Two drone batteries slide in from behind, either side of a spine. One hand-turned piece on the spine's rear face must hold both. Datum: its pivot on that face, which is flush with the batteries' ends.
- Pivot: a shoulder screw, 6 mm in diameter with a 6 mm shoulder, and a 12 mm wave washer that needs 0.6 mm.
- Batteries begin 18 mm to each side; their pull lips begin at 38 mm. At the pivot's height each has a rail, 18 mm high, that stands in to 14.5 mm from the pivot and slides out with the battery.
- Turned 90°, it must free both.
- Closing must push the batteries the last millimetre home.
- A stop pin, 4.5 mm wide and 2 mm high, stands 8.5 mm below the pivot.
- A sprung catch, 8 mm wide and 2.5 mm proud, stands 8 to 14 mm above it and must lock the closed position.
- Each battery pushes back with up to 40 N.
- Used outdoors, with gloves; 60 a year.

A two-armed bar bolts both batteries with one quarter turn. It reaches 36 mm each way, covering 18 mm of each battery and stopping 2 mm short of the lips. Turned upright, it is 26.5 mm wide at the middle and fits the 29 mm gap between the batteries' rails, with about 1.2 mm to spare on each side.

The plate is 5.4 mm thick, which leaves the washer its 0.6 mm on the shoulder. Ramps under both leading edges, up to about 2 mm deep, push the batteries home. Behind the plate a curved track takes the stop pin and ends the turn both ways, and a 3 mm deep notch receives the catch. Ribs 7 mm high give gloved fingers a grip.

With 40 N acting 27 mm out, the middle sees about 23 MPa, counting only the strips of full thickness. Sintered PA12 carries that, and forms ramps, track and notch in one piece.

The model, in CadQuery:

```python
"""Battery latch. Across, it bars both batteries, and the bay's catch drops into its notch; with the catch pressed, a quarter turn frees them.
Drawn closed, from the pivot on the spine's rear face: x to the left, y down, z to the rear."""

import math

import cadquery as cq

SPINE_HALF = 17.5
BAY_MIDDLE = 47
LATCH_THICK = 5.4
LATCH_REACH = 36
LATCH_RAMP = 3
LATCH_PIN_R = 8.5
LATCH_PIN_D = 4.5
CATCH_TIP = 55
CATCH_NOSE = 2.5
CATCH_NOSE_HALF = 4


def polar(r, angle):
    a = math.radians(angle)
    return (r * math.cos(a), r * math.sin(a))


plate = (
    cq.Workplane("XY")
    .polyline([
        (LATCH_REACH, 6), (0, 14), (-LATCH_REACH, 6),
        (-LATCH_REACH, -6), (0, -14), (LATCH_REACH, -6),
    ])
    .close()
    .extrude(LATCH_THICK)
    .edges("|Z and (>Y or <Y)").fillet(30)
    .edges("|Z and (>X or <X)").fillet(4)
)

rib_start, rib_end = 7, LATCH_REACH - 3
ribs = (
    cq.Workplane("XY", origin=(0, 0, LATCH_THICK))
    .rarray(rib_start + rib_end, 1, 2, 1)
    .rect(rib_end - rib_start, 4)
    .extrude(7)
    .edges("|Z").fillet(1.5)
)

# ramps push the batteries home
ramp = (
    cq.Workplane("YZ", origin=(SPINE_HALF - 1, 0, 0))
    .polyline([(-2, 0), (-14, 0), (-14, LATCH_RAMP)])
    .close()
    .extrude(LATCH_REACH - SPINE_HALF + 1)
)

pivot = cq.Workplane("XY").circle(6.3 / 2).extrude(LATCH_THICK)

track_half = (LATCH_PIN_D + 0.5) / 2
inner, outer = LATCH_PIN_R - track_half, LATCH_PIN_R + track_half
track = (
    cq.Workplane("XY")
    .moveTo(*polar(inner, 88.5))
    .threePointArc(polar(inner, 45), polar(inner, 1.5))
    .tangentArcPoint(polar(outer, 1.5), relative=False)
    .threePointArc(polar(outer, 45), polar(outer, 88.5))
    .tangentArcPoint(polar(inner, 88.5), relative=False)
    .close()
    .extrude(2.4)
)

notch_end = BAY_MIDDLE - CATCH_TIP + 0.5
notch = (
    cq.Workplane("XY")
    .center(0, (notch_end - 14) / 2)
    .rect(2 * (CATCH_NOSE_HALF + 0.3), notch_end + 14)
    .extrude(CATCH_NOSE + 0.5)
)

result = (
    plate
    .union(ribs)
    .cut(ramp)
    .cut(ramp.rotate((0, 0, 0), (0, 0, 1), 180))
    .cut(pivot)
    .cut(track)
    .cut(notch)
)
```
